- Holds a rubber splash skirt upright along the right side of a brush deck.
- Datum: the front of two M6 screws in the outer face of a deck bracket, 74 mm above the floor with new brushes; x rearward, y outboard, z up. The other screw is at x 111. The bracket is 2.66 mm thick, and its lower edge lies at z -18.
- The rubber is 3 mm thick and reaches from the floor to z -21. Its outer face lies in the plane of the bracket's face. At x 129 it turns inward, with a 7 mm outer radius, towards (183, -66).
- Three 4 mm rivets hold the rubber, at x 13, 53 and 93, z -30.
- The deck sinks by up to 10 mm as the bristles wear, and the skirt must then be reset.
- A drive wheel's tyre begins at x 216.
- Knocks from kerbs and door frames; dirty water. 300 a year.

Rubber alone would fold under, so a steel plate backs it from outside and takes the knocks. It is laser cut from 2.66 mm S235, bent once, and powder coated.

The plate follows the rubber: straight along the deck, then turned in by 51 degrees. The bend's 7 mm inner radius matches the rubber's outside, so the two lie flat together round the corner. The wing ends about 30 mm ahead of the tyre.

The plate is 63 mm high. Its lower edge stays 35 mm above the floor, and only rubber touches the ground.

When the bristles wear, the deck comes down and the skirt has to go up on it. The two screw holes are therefore upright slots, 6.6 x 22 mm, with the screws near their upper ends at first. The slots alone would let the plate rise by 15 mm, more than the 10 of wear. With the bracket's lower edge at z -18, though, the rubber's top edge meets it after 3 mm, 7 short of the need. The bracket's designer is therefore asked to raise that edge by 8 mm, to z -10; the rubber then clears it by 1 mm at full wear, and the screws' centres are still 10 mm from the edge. The plate suits the higher edge as it is. A small tab with a window stands on the upper edge.

The model, in OpenSCAD:

```openscad
// Right skirt plate. The brief's datum lies at (259, 266, 74) here, and z 0 is the floor; the axes point the same way.

$fn = 96;

eps = 0.1;
MEDIUM = 2.66;
SKIRT_Y = 266;
SKIRT_X = [230, 388];
SKIRT_WING = [442, 200];
SKIRT_SCREW_X = [259, 370];
SKIRT_SCREW_Z = 74;
SKIRT_RIVET_X = [272, 312, 352];
SKIRT_RIVET_Z = 44;

skirt_z = [35, 98];
tab_top = 116;
bend_r = 7;      // inner radius
bend_steps = 24;

function arc(c, r, from, to) =
    [for (i = [0:bend_steps]) let (a = from + (to - from) * i / bend_steps) c + r * [cos(a), sin(a)]];

// A rectangle with corners of radius r.
module oblong(w, h, r) {
    offset(r) square([w - 2 * r, h - 2 * r], center = true);
}

// An upright slot with round ends.
module slot(w, h) {
    hull()
        for (s = [-1, 1])
            translate([0, s * (h - w) / 2]) circle(d = w);
}

// Extrudes a side view (x, z) between two values of y.
module across(y) {
    translate([0, y[1], 0])
        rotate([90, 0, 0])
            linear_extrude(y[1] - y[0]) children();
}

// The skirt's plan, such that the sheet lies outside its path.
module skirt_plan() {
    turn = atan2(SKIRT_Y - SKIRT_WING[1], SKIRT_WING[0] - SKIRT_X[1]);
    centre = [SKIRT_X[1] - bend_r * tan(turn / 2), SKIRT_Y - bend_r];
    polygon(concat(
        [[SKIRT_X[0], SKIRT_Y]],
        arc(centre, bend_r, 90, 90 - turn),
        [SKIRT_WING, SKIRT_WING + MEDIUM * [sin(turn), cos(turn)]],
        arc(centre, bend_r + MEDIUM, 90 - turn, 90),
        [[SKIRT_X[0], SKIRT_Y + MEDIUM]]
    ));
}

// The skirt's side view, with its tab and openings.
module skirt_side() {
    difference() {
        union() {
            translate([SKIRT_X[0] - eps, skirt_z[0]])
                square([SKIRT_WING[0] + MEDIUM - SKIRT_X[0] + 2 * eps, skirt_z[1] - skirt_z[0]]);
            translate([334, 100]) oblong(34, 32, 3);
        }
        translate([334, 98]) oblong(14, 26, 3);
        for (x = SKIRT_SCREW_X)
            translate([x, SKIRT_SCREW_Z - 7]) slot(6.6, 22);
        for (x = SKIRT_RIVET_X)
            translate([x, SKIRT_RIVET_Z]) circle(d = 4.2);
    }
}

intersection() {
    translate([0, 0, skirt_z[0] - eps])
        linear_extrude(tab_top - skirt_z[0] + 2 * eps) skirt_plan();
    across([SKIRT_WING[1] - eps, SKIRT_Y + MEDIUM + eps]) skirt_side();
}
```
